In an animatronic eye, a servo crank behind the ball shuts the upper lid through this rod. Positions are (y to the rear, z up) from the lid axis, in mm; x is the distance outboard of the ball's centre.

- Lid end: at (1.8, 16.9) open and (-9.0, 14.5) shut. Pin: a shoulder screw 4 mm in diameter, with 3 mm between the lid's face at x = 39.2 and the screw head.
- Crank end: at (56.8, 2.1) open and (47.2, 4.6) shut. Pin: an M3 screw, in a fork that starts at x = 39.0.
- A second rod runs on the same crank pin from x = 43.3 outward.
- Obstacle: an arm of the frame crosses the rod's path between y = 12.5 and 22.9, and reaches up to z = 6.
- Load: 16 N, push or pull.
- Build 400 a year, two per product.

The frame's arm rules out a straight rod. With the lid shut, the lower edge of a straight strap 7 mm wide would pass the arm's rear corner at z = 5.3, 0.7 mm inside it. A knee 5 mm above the line between the pins lifts that edge to about 9.3, which leaves 3 mm.

The bend costs some strength: 16 N x 5 mm over 2.4 x 7²/6 = 19.6 mm³ gives 4 MPa, plus 1 MPa of direct stress. PLA carries that easily when the part is printed flat and solid, with its layers in the plane of the bend.

At 2.4 mm thick, the rod keeps 0.6 mm of side play on the 3 mm shoulder and, centred there, lies 1.4 mm from the second rod. Nothing on the crank pin holds that gap: a tilt of 1.4 degrees over the 57 mm between the pins lets the rods touch, with a sideways push of 16 N x 1.4/57 = 0.4 N, which is a light rub. Both eyes are round, with running holes of 4.3 and 3.3 mm. A small lead-in on one face, at both holes, helps the pins in at one eyeball; at the product's other eyeball the same rod has it on the far side, and the pins enter by their 0.3 mm of clearance alone.

The model, in OpenSCAD:

```openscad
// Upper rod, drawn flat: the brief's y and z, from the lid axis, are x and y here, and z = 0 is the middle of the thickness.

$fn = 96;

RUN = 0.3;
M3_RUN = 3.3;
SHOULDER_D = 4;
CRANK_R = 13;
LID_LUG_R = 17;
UPPER_LUG = 96;
ROD_W = 7;
ROD_T = 2.4;
BLINK_SHAFT = [31.2, 55, 15];  // the lid servo
BLINK_REST = 8;  // its crank hangs so many degrees to the rear
UPPER_KNEE = [28, 15];
BLINK_PIN = [BLINK_SHAFT[1] + CRANK_R * sin(BLINK_REST), BLINK_SHAFT[2] - CRANK_R * cos(BLINK_REST)];
eps = 0.01;

// [y, z] at radius r from the lid axis, angle degrees up from straight ahead.
function around(r, angle) = [-r * cos(angle), r * sin(angle)];

// A hole down from the point at, with a lead-in.
module bore(at, d, depth, lead) {
    translate(at) {
        translate([0, 0, -depth - eps])
            cylinder(d = d, h = depth + 2 * eps);
        translate([0, 0, -lead])
            cylinder(r1 = d / 2, r2 = d / 2 + lead + eps, h = lead + eps);
    }
}

// The outline of a flat link through these points, with round ends.
module strap(points, width) {
    for (i = [0 : len(points) - 2])
        hull()
            for (p = [points[i], points[i + 1]])
                translate(p)
                    circle(d = width);
}

points = [around(LID_LUG_R, UPPER_LUG), UPPER_KNEE, BLINK_PIN];

difference() {
    linear_extrude(height = ROD_T, center = true)
        strap(points, ROD_W);
    for (hole = [[points[0], SHOULDER_D + RUN], [points[2], M3_RUN]])
        bore([hole[0][0], hole[0][1], ROD_T / 2], hole[1], ROD_T, RUN);
}
```
